Design the upright in the left side wall of a machine's base that holds the operator's monitor arm. Heights are from its lower end.

It stands on a 40 × 40 mm rail, and a second such rail lies across its top at 925 mm. Both have an 8 mm T-slot facing the post. The joints to them may not show outside.

The arm's wall plate, 8 mm thick, lies on the outer face with its lower edge at 854 mm. Its two M8 screws stand on the centre line at 868 and 891 mm and reach 27 mm in. Arm, monitor and keyboard weigh 6 kg; take all of it 600 mm out from the face.

Folded panels fix to the front and rear sides, and a switchgear plate to the inner side, all with M5 hardware at heights set during assembly. The yearly need is 25, for use indoors.

Three sides of this post need fixings at any height, while the fourth carries a cantilevered arm. So I chose 40 × 40 mm extruded profile in 6063-T6 with three open T-slots and a closed outer face, sawn to 925 mm, drilled and anodised.

The arm's moment is 6 × 9.81 × 0.6 = 35 N·m. If the plate tips about its lower edge, 37 mm below the upper screw, that screw pulls with at most 35,000 / 37 = 950 N. The M8 holes go 30 mm deep, through the skin and both walls of the core, so a screw that reaches 27 mm in finds about 12 mm of metal. The thread then sees 950 / (0.5 × π × 8 × 12) = 6 MPa.

The front slot is drilled out 20.5 mm wide and 16 mm deep, 20 mm from each end. An anchor sits in each pocket, and its screw runs along the slot to a nut in the rail. Nothing of the joint shows outside.

CAD program (build123d, mm):

```python
"""Console post."""

from build123d import *

X = Vector(1, 0, 0)
Y = Vector(0, 1, 0)
Z = Vector(0, 0, 1)
SIDES = (-1, 1)
CUT = Mode.SUBTRACT
BAR = 40
SLOT_W = 8.2
SLOT_LIP = 4.5
SLOT_FLOOR = 7.5
CORE_D = 6.8
BAR_CORNER = 3
CROSS_THREAD_L = 30
ANCHOR_D = 20.5
ANCHOR_DEPTH = 16
ANCHOR_Z = 20
HALF = BAR / 2
CORNER_SLOTS, MIDDLE_SLOTS = (0, 90), (0, 90, 180)
SLOT_CHAMBER = [(SLOT_FLOOR, -5), (12.5, -10), (HALF - SLOT_LIP, -10), (HALF - SLOT_LIP, 10), (12.5, 10), (SLOT_FLOOR, 5)]
FRAME_Z = 80
DECK_Z = 1085
POST_L = DECK_Z - FRAME_Z
MID_POST_L = POST_L - 2 * BAR
CONSOLE_SCREW_Z = (988, 1011)


def seat(origin, axis=Z, x_dir=None):
    """The place whose z runs along axis."""
    return Location(Plane(origin=Vector(origin), x_dir=x_dir, z_dir=axis))


def square(side):
    return [(a * side / 2, b * side / 2) for a in SIDES for b in SIDES]


def rod(d, starts, way, length, mode=Mode.ADD):
    with Locations(*[seat(start, way) for start in starts]):
        Cylinder(d / 2, length, align=(Align.CENTER, Align.CENTER, Align.MIN), mode=mode)


def drill(d, mouths, way, depth):
    rod(d, mouths, way, depth, CUT)


def profile_section(slots=CORNER_SLOTS):
    """Clean-room profile 40 x 40, slot 8: only the slots at the given angles are open."""
    with BuildSketch() as section:
        RectangleRounded(BAR, BAR, BAR_CORNER)
        Circle(CORE_D / 2, mode=CUT)
        with PolarLocations(0, 4):
            Polygon(*SLOT_CHAMBER, align=None, mode=CUT)
        with Locations(*square(29)):
            Circle(2.5, mode=CUT)
        with Locations(*[Rot(0, 0, angle) * Pos(HALF - SLOT_LIP / 2, 0) for angle in slots]):
            Rectangle(SLOT_LIP + 1, SLOT_W, mode=CUT)
    return section.sketch


def frame_rail(length, slots=CORNER_SLOTS):
    """Near each end the slot that faces +x is drilled out for an anchor"""
    extrude(profile_section(slots), length)
    for z in (ANCHOR_Z, length - ANCHOR_Z):
        drill(ANCHOR_D, [(HALF, 0, z)], -X, ANCHOR_DEPTH)
        with Locations(seat((HALF - ANCHOR_DEPTH, 0, z), -X)):  # the drill's point
            Cone(ANCHOR_D / 2, 0, 0.3 * ANCHOR_D, align=(Align.CENTER, Align.CENTER, Align.MIN), mode=CUT)


with BuildPart() as post:
    frame_rail(MID_POST_L, MIDDLE_SLOTS)
    drill(8, [(0, -HALF, z - FRAME_Z - BAR) for z in CONSOLE_SCREW_Z], Y, CROSS_THREAD_L)

result = post.part
```
